If a robot's control fails, a buffer stops the arm. This part holds the buffer. The same part serves at the shoulder and at the elbow.

Datum: the centre of the flat, machined seat in ductile iron; "forward" is toward the oncoming arm.

- Buffer: 30 wide, 34 high and 14 thick, held by two M5 screws 17 mm apart across its width, 4 mm of each in its foot. Its back lies 22 mm forward.
- What strikes it covers at least 20 to 59 mm above the seat.
- At the shoulder a machined heel, 24 mm high, stands 22.05 mm behind the datum. At the elbow there is none.
- Blow: 18.8 kN at the shoulder, 8.6 kN at the elbow, straight backward.
- Free height: 64 mm.
- It must come off for renewal after a crash.
- 2,000 a year, two per robot.

The heel and the buffer fix the length at 44 mm, which leaves 0.05 mm at the heel. The width of 30 mm matches the buffer. A height of 58 mm puts the buffer from 24 to 58 mm, within the striking part's span.

Pushed at 41 mm height, the block wants to tip over its rear edge: 18.8 × 41 = 770 N m. Two M8 screws stand in line with the blow, 28 and 10 mm from that edge. The front one takes about 24 kN, under the 35 kN proof load of class 12.9, even without the heel's help.

Screws should not carry the shear. At the elbow two hardened 8 mm dowels do: 8,600/(2×50) = 86 N/mm². Their holes here are reamed 0.03 mm over, so the block lifts off.

C45 flat bar is milled to shape, its upright edges rounded 2 mm, then blackened. The screw heads sit in 6 mm counterbores and stand 2 mm proud, still under 64 mm.

CAD program (build123d, mm):

```python
"""Stop block."""

import math
from typing import NamedTuple
from build123d import *

SHOULDER_OUT, SHOULDER_UP = 170, 495
ARM_LENGTH = 730
FLOOR = Location()
SHOULDER = Pos(SHOULDER_OUT, 0, SHOULDER_UP)
ELBOW = SHOULDER * Pos(0, 0, ARM_LENGTH)
LEAD_IN = 0.8  # chamfer at the mouth of a seat
DOWEL_SLIP = 0.03  # the piece that comes off its dowels is reamed with the stock oversize reamer
TURRET_FACE = 250
CHEEK_FRONT = -30
PEG_OUT = 143
PEG_D = 30


def polar(radius, angle, x=0, y=0):
    return x + radius * math.cos(math.radians(angle)), y + radius * math.sin(math.radians(angle))


def ring(circle, count, start=0):
    """Points spread evenly on a circle of that diameter."""
    return tuple(polar(circle / 2, start + 360 * k / count) for k in range(count))


def pair(apart):
    return (-apart / 2, 0), (apart / 2, 0)


def facing(way, x=0, y=0, z=0):
    """The plane through a point whose normal points that way, as "-Y"."""
    normal = [float(way[0] + "1") * (way[1] == axis) for axis in "XYZ"]
    return Plane((x, y, z), (0, 1, 0) if way[1] == "X" else (1, 0, 0), normal)


def at(way, x=0, y=0, z=0):
    return facing(way, x, y, z).location


FLIP = Rot(180, 0, 0)
METRIC = {3: (0.5, 5.5, 2.5, 3.4, 6.5), 4: (0.7, 7, 3, 4.5, 8), 5: (0.8, 8.5, 4, 5.5, 9.5), 6: (1, 10, 5, 6.6, 11), 8: (1.25, 13, 6, 9, 14), 10: (1.5, 16, 8, 11, 18), 12: (1.75, 18, 10, 13.5, 20),
          14: (2, 21, 12, 15.5, 23)}
POINT = 0.5 / math.tan(math.radians(70))  # length of a 140 degree drill point, in diameters


class Holes(NamedTuple):
    """Like holes in a face. Its place is in the product's frame, with z out of the metal."""
    place: Location
    points: tuple
    kind: str  # drill, flat (a counterbore or spot face), tap or ream
    d: float
    depth: float
    above: float = 0  # metal that may stand over the face
    fine: float = 0  # pitch, if not coarse
    tip: float = POINT

    @property
    def pitch(self):
        return self.fine or METRIC[self.d][0]

    @property
    def pilot(self):
        """Diameter and depth of the drilled hole."""
        if self.kind == "tap":
            return round(self.d - self.pitch + 0.01, 1), self.depth + 2 * self.pitch
        return (round(self.d - (0.2 if self.d > 6 else 0.1), 1), self.depth + 1.5) if self.kind == "ream" else (self.d, self.depth)

    def cut(self, piece=FLOOR):
        d, depth = self.pilot
        wall = [(self.d / 2, self.above), (self.d / 2, -self.depth)] + [(d / 2, -self.depth), (d / 2, -depth)] * (d < self.d)
        hole = turned([(0, self.above), *wall, (0, -depth - d * self.tip * (self.kind != "flat"))])
        return [piece.inverse() * self.place * Pos(*p) * hole for p in self.points]

    def led_in(self):
        """A single counterbore as a seat with a lead-in."""
        return Seat(self.place * Pos(*self.points[0]), ((self.d, self.depth),))


class Seat(NamedTuple):
    """A stepped bore with a lead-in; steps are (diameter, depth)."""
    place: Location
    steps: tuple
    lead: float = LEAD_IN

    def cut(self, piece=FLOOR):
        mouth = self.steps[0][0] / 2
        wall, top = [(0, 0), (mouth + self.lead, 0)], self.lead
        for d, depth in self.steps:
            wall, top = wall + [(d / 2, -top), (d / 2, -depth)], depth
        return [piece.inverse() * self.place * turned([*wall, (0, -top)])]


class Bolts(NamedTuple):
    """A screwed joint. Its place is on the face that is tapped, with z toward the heads.

    Screws are of class 12.9 and go in with medium threadlocker.
    """
    place: Location
    points: tuple
    size: int
    length: int
    grip: float
    sunk: float = 0  # depth of the counterbore

    def tapped(self, through=0):
        pitch = METRIC[self.size][0]
        return Holes(self.place, self.points, "tap", self.size, max(through, self.length - self.grip) + 2 * pitch)

    def clear(self):
        return Holes(self.place * Pos(0, 0, self.grip), self.points, "drill", METRIC[self.size][3], self.grip + 0.5)

    def clear_from_behind(self):
        return Holes(self.place * FLIP, tuple((x, -y) for x, y in self.points), "drill", METRIC[self.size][3], self.grip + 0.5)

    def spot(self):
        return Holes(self.place * Pos(0, 0, self.grip + self.sunk), self.points, "flat", METRIC[self.size][4], self.sunk)

    def heads(self):
        return [self.place * Pos(*p, self.grip) for p in self.points]


class Dowels(NamedTuple):
    """Pins across a joint, each captive between two blind holes. Its place is on the face that they are pressed into, with z out of the metal."""
    place: Location
    points: tuple
    d: int
    length: int

    def tight(self):
        return Holes(self.place, self.points, "ream", self.d, self.length / 2)

    def mating(self):
        return Holes(self.place * FLIP, tuple((x, -y) for x, y in self.points), "ream", self.d + DOWEL_SLIP, self.length / 2 + 1)


def cuts(piece, *features):
    return [body for feature in features for body in feature.cut(piece)]


J2_CASE_SEAT = Seat(SHOULDER * at("-Y", 0, CHEEK_FRONT), ((182, 14), (170, 18), (44, 47)))
J2_CASE_BOLTS = Bolts(J2_CASE_SEAT.place, ring(222, 12), 10, 25, 7, 5)
STOP_L, STOP_W, STOP_H = 44, 30, 58
BUFFER_W, BUFFER_H, BUFFER_T = 30, 34, 14
J2_HARD_STOP, J2_BACK_STOP, J3_STOP_FACE = 142.5, 67.5, -120
J2_STOP = SHOULDER * at("-Y", 0, CHEEK_FRONT) * Rot(0, 0, 180 - J2_HARD_STOP) * Pos(-PEG_D / 2 - BUFFER_T - STOP_L / 2, -PEG_OUT)
J3_STOP = ELBOW * at("+Y", -28, J3_STOP_FACE, -119)
STOP_BOLTS = [Bolts(place, ((-12, 0), (6, 0)), 8, 65, 52, STOP_H - 52) for place in (J2_STOP, J3_STOP)]
STOP_DOWELS = [Dowels(place, ((-3, -8), (-3, 8)), 8, 20) for place in (J2_STOP, J3_STOP)]
J1_STOP_IN, J1_STOP_L, J1_STOP_W, J1_STOP_H = 126, 70, 40, 47
J1_STOP = at("-Z", J1_STOP_IN, 0, TURRET_FACE)
BACK_STOP_H = 46
BACK_STOP_FACE = PEG_D / 2 + BUFFER_T
BACK_STOP = J2_CASE_BOLTS.spot().place * Rot(0, 0, 90 + J2_BACK_STOP)
BACK_STOP_NOSE = [(104, BACK_STOP_FACE), (161, BACK_STOP_FACE, 2), (161, 48, 6), (80, 92)]
BUFFERS = [*(place * at("+X", STOP_L / 2, 0, STOP_H - BUFFER_H / 2) for place in (J2_STOP, J3_STOP)),
           *(J1_STOP * at(way, J1_STOP_L - BUFFER_W / 2 - 2, y, J1_STOP_H - BUFFER_H / 2) for way, y in (("-Y", -J1_STOP_W / 2), ("+Y", J1_STOP_W / 2))),
           BACK_STOP * at("-Y", BACK_STOP_NOSE[1][0] - BUFFER_W / 2 - 2, BACK_STOP_FACE, BACK_STOP_H - BUFFER_H / 2)]
BUFFER_BOLTS = [Bolts(place, pair(17), 5, 10, 4, BUFFER_T - 4) for place in BUFFERS]  # on the steel foot; the heads let the pad close by half


def chamfered(corners):
    """The corners, with two points in place of each one whose third number is negative."""
    points = []
    for k, c in enumerate(corners):
        if len(c) > 2 and c[2] < 0:
            points += [tuple(c[i] - c[2] * (n[i] - c[i]) / math.dist(c[:2], n[:2]) for i in (0, 1)) for n in (corners[k - 1], corners[(k + 1) % len(corners)])]
        else:
            points.append(c)
    return points


def outline(corners):
    """A polygon; a third number rounds that corner, or chamfers it if it is negative."""
    corners = chamfered(corners)
    turn = sum(a[0] * b[1] - a[1] * b[0] for a, b in zip(corners, [*corners[1:], corners[0]]))
    with BuildSketch() as shape:
        Polygon(*[c[:2] for c in (corners if turn > 0 else corners[::-1])], align=None)
        for x, y, radius in [c for c in corners if len(c) > 2]:
            fillet(shape.vertices().sort_by_distance((x, y, 0))[0], radius)
    return shape.sketch


def turned(corners, plane=Plane.XY):
    """A body of revolution about the plane's normal, from corners (radius, height)."""
    with BuildPart() as body:
        revolve(Plane.XZ * outline(corners), Axis.Z)
    return plane * body.part


with BuildPart() as block:
    with BuildSketch():
        RectangleRounded(STOP_L, STOP_W, 2)
    extrude(amount=STOP_H)
    add(cuts(J2_STOP, STOP_BOLTS[0].spot(), STOP_BOLTS[0].clear(), STOP_DOWELS[0].mating(), BUFFER_BOLTS[0].tapped()), mode=Mode.SUBTRACT)

result = block.part
```
